Design the stiff half-hoop that ties a patient's calf to the side arm of a powered knee, 94 mm below the knee axis. The arm's flat inner face is 16 wide, with two M4 threads 22 apart along the leg. From there the hoop reaches forward to a strap tab and round behind the calf to the strap's other end; tab and strap each hang on a 4 mm rivet. Allow for 5 mm of foam inside and a calf of about 43 mm radius at the back. The front stays open for the strap.

If this cuff and the one near the ankle take equal forces from the knee's torque, it is pushed backward with 100 N in each stride and 260 N at peak. Sweaty use, 30 a year.

The hoop is a cantilever, and its root beside the seat works hardest. Sheet 3.04 thick and 38 wide has 38 x 3.04² / 6 = 58.5 mm³ there. With the push centred 57.5 mm in, 100 N gives 98 MPa in each stride, against the 159 or so that 7075-T6 bears for 5 x 10⁸ reversals, and 260 N gives 256, against its yield of 503.

Bending falls off round the back, so the strip narrows from 38 to 20 behind the calf and saves weight where it isn't needed. The back follows a 48 radius, which leaves 43 inside the foam, with a 16 mm flat in the middle. The front turns in through 45 degrees on a 40 radius. Both ends finish in 19 mm straights, so the rivets sit on flat metal, 9 from the edge.

The blank is laser-cut with its holes, then rolled cold. The tightest bend stretches the skin 3.04 / 83 = 3.7 %, which this temper takes. Tumbling rounds the edges. Bare 7075 pits in sweat, so the hoop is then anodised, about 15 µm thick and sealed, before foam and rivets go on. This comes after rolling, which would crack the film. The film can cost a third of the fatigue strength, which leaves about 106 MPa against the 98 of each stride: enough, but with little to spare.

CAD program (build123d, mm):

```python
"""Upper shank carrier, 7075-T6, anodised and sealed after rolling. The origin lies on the arm's face, midway between its two threads; x runs forward, y along the leg, z toward the calf."""

import math
from collections import namedtuple
from build123d import *

LEFT, RIGHT = -1, 1
CLEAR = {2.5: 2.7, 3: 3.4, 4: 4.5, 5: 5.5, 6: 6.6}
RIVET_HOLE = 4.2
RIVET_EDGE = 9
BLOCK_W = 24.8
SPACER_SCREW_Y = 6
CUFF_SCREW_Y = 11
Cuff = namedtuple("Cuff", "back_r back_flat front_r front_angle lap pad_l pad_w pad_at")
CUFFS = {"Upper thigh": Cuff(66, 24, 60, 28, 146, 95, 60, {LEFT: 0.8, RIGHT: 0.4}), "Lower thigh": Cuff(50, 28, 48, 36, 146, 95, 58, {LEFT: 0.9, RIGHT: 0.6}),
         "Upper shank": Cuff(48, 16, 40, 45, 106, 80, 54, {LEFT: 1, RIGHT: 1}), "Lower shank": Cuff(40, 10, 28, 52, 86, 70, 44, {LEFT: 0.9, RIGHT: 1})}
CARRIER_T, CARRIER_W, CARRIER_BACK_W, CARRIER_SEAT, CARRIER_END, CARRIER_RETURN = 3.04, 38, 20, 8, 19, 35
CARRIER_WIDE_TO = 55  # degrees round the back
PANEL_PLAY = 0.2


def outline(corners):
    """A polygon whose corners are x, y and, where rounded, a radius."""
    with BuildSketch() as shape:
        turn = sum(a[0] * b[1] - b[0] * a[1] for a, b in zip(corners, corners[1:] + corners[:1]))
        Polygon(*[c[:2] for c in corners[::1 if turn > 0 else -1]], align=None)
        for x, y, radius in [c for c in corners if len(c) == 3]:
            fillet(shape.vertices().sort_by_distance((x, y, 0))[0], radius)
    return shape.sketch


def about_x(half):
    return half + [(x, -y, *r) for x, y, *r in reversed(half)]


Blank = namedtuple("Blank", "flat t flanges", defaults=[()])
Flange = namedtuple("Flange", "x y heading run width", defaults=[1000])


def k_factor(radius, t):
    return 0.38 if radius <= t else 0.43 if radius <= 3 * t else 0.5


def unrolled(run, t):
    return sum(math.radians(abs(m[1])) * (m[0] + k_factor(m[0], t) * t) if isinstance(m, tuple) else m for m in run)


def after(run, t):
    """Where the sheet's underside lies at the end of a run."""
    place = Location()
    for move in run:
        if isinstance(move, tuple):
            axis = move[0] + t if move[1] > 0 else -move[0]
            place = place * Pos(0, 0, axis) * Rot(0, -move[1], 0) * Pos(0, 0, -axis)
        else:
            place = place * Pos(move, 0, 0)
    return place


def bent(face, radius, angle, t):
    """A face of the blank that starts at x = 0, bent round a radius with its edges square to the sheet."""
    way, neutral = math.copysign(1, angle), radius + k_factor(radius, t) * t
    axis = radius + t if angle > 0 else -radius
    half = math.radians(abs(angle)) / 2

    def ray(wire):
        def spot(p, reach):
            return Vector(reach * math.tan(p.X / neutral - half), p.Y, -way * reach)

        def trace(edge, reach):
            a, b = edge @ 0, edge @ 1
            if edge.geom_type == GeomType.LINE and min(abs(a.X - b.X), abs(a.Y - b.Y)) < 1e-6:
                return Edge.make_line(spot(a, reach), spot(b, reach))
            return Edge.make_spline([spot(edge @ (k / 16), reach) for k in range(17)], parameters=list(range(17)))

        return Solid.make_loft([Wire([trace(e, reach) for e in wire.edges()]) for reach in (0.9 * radius * math.cos(half), radius + 2 * t)], ruled=True)

    box = face.bounding_box()
    across = Plane((0, box.min.Y - 1, 0), x_dir=(0, 0, way), z_dir=(0, 1, 0))
    tube = Solid.make_cylinder(radius + t, box.size.Y + 2, across) - Solid.make_cylinder(radius, box.size.Y + 2, across)
    piece = (tube & ray(face.outer_wire())).solids()[0]
    for hole in face.inner_wires():
        piece -= ray(hole)
    return Pos(0, 0, axis) * Rot(0, -angle / 2, 0) * piece


CUFF_SCREWS, SPACER_SCREWS = [[(0, -y), (0, y)] for y in (CUFF_SCREW_Y, SPACER_SCREW_Y)]


def cuff_runs(cuff, inset=0):
    """A carrier's two ends: forward to the strap tab, and round the back of the limb."""
    return [(cuff.front_r - inset, cuff.front_angle), CARRIER_END], [(cuff.back_r - inset, 90), cuff.back_flat, (cuff.back_r - inset, CARRIER_RETURN), CARRIER_END]


def cuff_screws(size):
    return SPACER_SCREWS if size == "Upper thigh" else CUFF_SCREWS


def cuff_seat(size):
    return BLOCK_W / 2 - PANEL_PLAY if size == "Upper thigh" else CARRIER_SEAT


def cuff_band(size, t, inset, margin, screw_hole, rivet_hole):
    seat, (ahead, behind) = cuff_seat(size), cuff_runs(CUFFS[size], inset)
    front, back = seat + unrolled(ahead, t), -seat - unrolled(behind, t)
    wide, narrow = CARRIER_W / 2 + margin, CARRIER_BACK_W / 2
    wide_to, narrow_from = [-seat - unrolled(run, t) for run in ([(behind[0][0], CARRIER_WIDE_TO)], [behind[0], behind[1] / 4])]
    with BuildSketch() as strip:  # the carrier narrows as its load falls; only a band with a margin, which this part doesn't have, stays wide
        add(outline(about_x([(front, wide, 8), (back, wide, 15)] if margin else [(front, wide, 8), (wide_to, wide, 60), (narrow_from, narrow, 60), (back, narrow, 8)])))
        with Locations(*cuff_screws(size)):
            Circle(screw_hole / 2, mode=Mode.SUBTRACT)
        with Locations((front - RIVET_EDGE, 0), (back + RIVET_EDGE, 0)):
            Circle(rivet_hole / 2, mode=Mode.SUBTRACT)
    return Blank(strip.sketch, t, [Flange(seat, 0, 0, ahead), Flange(-seat, 0, 180, behind)])


def carrier_blank(size):
    return cuff_band(size, CARRIER_T, 0, 0, CLEAR[4], RIVET_HOLE)


blank = carrier_blank("Upper shank")

def zone(start, length, width):
    return start * Pos(length / 2, 0) * Face.make_rect(length, width)

pieces, rest = [], blank.flat
for flange in blank.flanges:
    flat = formed = Pos(flange.x, flange.y) * Rot(0, 0, flange.heading)
    rest = rest - zone(flat, 1000, flange.width)
    for move in flange.run:
        parts = math.ceil(abs(move[1]) / 120) if isinstance(move, tuple) else 1
        for step in [(move[0], move[1] / parts) if isinstance(move, tuple) else move] * parts:
            length = unrolled([step], blank.t)
            for face in (blank.flat & zone(flat, length, flange.width)).faces():
                face = flat.inverse() * face
                pieces.append(formed * (bent(face, *step, blank.t) if isinstance(step, tuple) else Solid.extrude(face, (0, 0, blank.t))))
            flat, formed = flat * Pos(length, 0), formed * after([step], blank.t)
with BuildPart() as sheet:
    add([Solid.extrude(face, (0, 0, blank.t)) for face in rest.faces()] + pieces)

result = sheet.part
```
